- One of two side plates that hold a cable sheave under a reel.
- Datum: the sheave's axis. "Along" runs parallel to the base plate, "out" runs away from it.
- Base plate: 4 mm thick, its outer face 29.5 mm behind the axis, reaching from -12.5 to +30.5 mm along. A slot, 28.3 × 4.3 mm, is centred at +10.5 mm. The cheek is welded here.
- Sheave: 40 mm across, on a 6.35 mm pin.
- Keeper pin: 6.35 mm, at -17 mm along and 17.5 mm out.
- The cable passes between sheave and keeper, and may rub on the cheek's outer edge.
- Loads: about 100 N from the sheave; 150 N sideways from the cable.
- Road spray and salt.
- Two per product, so 6,000 a year.

Sideways drag governs here, not the sheave's load. The cable can bear near the outer corner, about 54 mm from the base: 150 × 0.054 = 8.1 N m. If one cheek takes it all at its 32 mm wide root, 4 mm plate sees 8,100 / (32 × 4² / 6) = 95 MPa. S355 carries that with room to spare.

The outline is a leaning four-sided plate that follows the two pins from the base outwards. Its outer corners are rounded 7 and 12 mm in outline. If the edges between outline and faces stayed square from the laser, a cable dragged sideways would bend over one of them and fray. So these edges have a 1.5 mm radius from the sheave's axis outwards, both corners included, ground before coating. Both faces get it, so that the plate still fits either side. Between axis and base the edges stay square, which leaves the weld its full root. Both pin holes are 6.8 mm, loose enough to survive the coating.

A tab, 28 mm long and 3.5 mm high, drops into the base plate's slot. It places the cheek without a fixture and stays 0.5 mm below the plate's far face, which leaves room for the weld. One laser cut makes both cheeks of a pair, since the flat plate has no hand.

CAD program (CadQuery, mm):

```python
"""Cheek.

The origin is the axis of the reel's drum, not the sheave's, which is at SHEAVE_AT.
x runs along the base plate, and -y runs out from it.
"""

import cadquery as cq

SHEET_T = 3
FLOOR_Y = -70
UNDER_Y = FLOOR_Y - SHEET_T
GUIDE_T = 4
PIN_HOLE = 6.8
ROOT_Y = UNDER_Y - GUIDE_T
CHEEK_CORNERS = [(-44.5, ROOT_Y), (-70.5, -139), (-30.5, -118.5), (-12.5, ROOT_Y)]
TAB_X = -29
TAB_L = 28
SHEAVE_AT, KEEPER_AT = (-39.5, -106.5), (-56.5, -124)
EDGE_R = 1.5  # where the cable may rub, on both faces

thickness = GUIDE_T


def corner_at(point):
    return cq.selectors.NearestToPointSelector((*point, thickness / 2))


tab = (
    cq.Workplane("XY")
    .box(TAB_L, GUIDE_T - 0.5, thickness, centered=(True, False, False))
    .translate((TAB_X, ROOT_Y, 0))
)

plate = (
    cq.Workplane("XY")
    .polyline(CHEEK_CORNERS)
    .close()
    .extrude(thickness)
    .edges(corner_at(CHEEK_CORNERS[1]))
    .fillet(7)
    .edges(corner_at(CHEEK_CORNERS[2]))
    .fillet(12)
)

# From the sheave's axis to the base the edges stay square, for the weld.
behind_axis = (
    cq.Workplane("XY")
    .box(100, 100, 100, centered=(True, False, True))
    .translate((TAB_X, SHEAVE_AT[1], 0))
)

result = (
    plate.cut(behind_axis)
    .faces("|Z")
    .edges("not >Y")
    .fillet(EDGE_R)
    .union(plate.intersect(behind_axis))
    .union(tab)
    .faces(">Z")
    .workplane(origin=(0, 0, 0))
    .pushPoints([SHEAVE_AT, KEEPER_AT])
    .hole(PIN_HOLE)
)
```
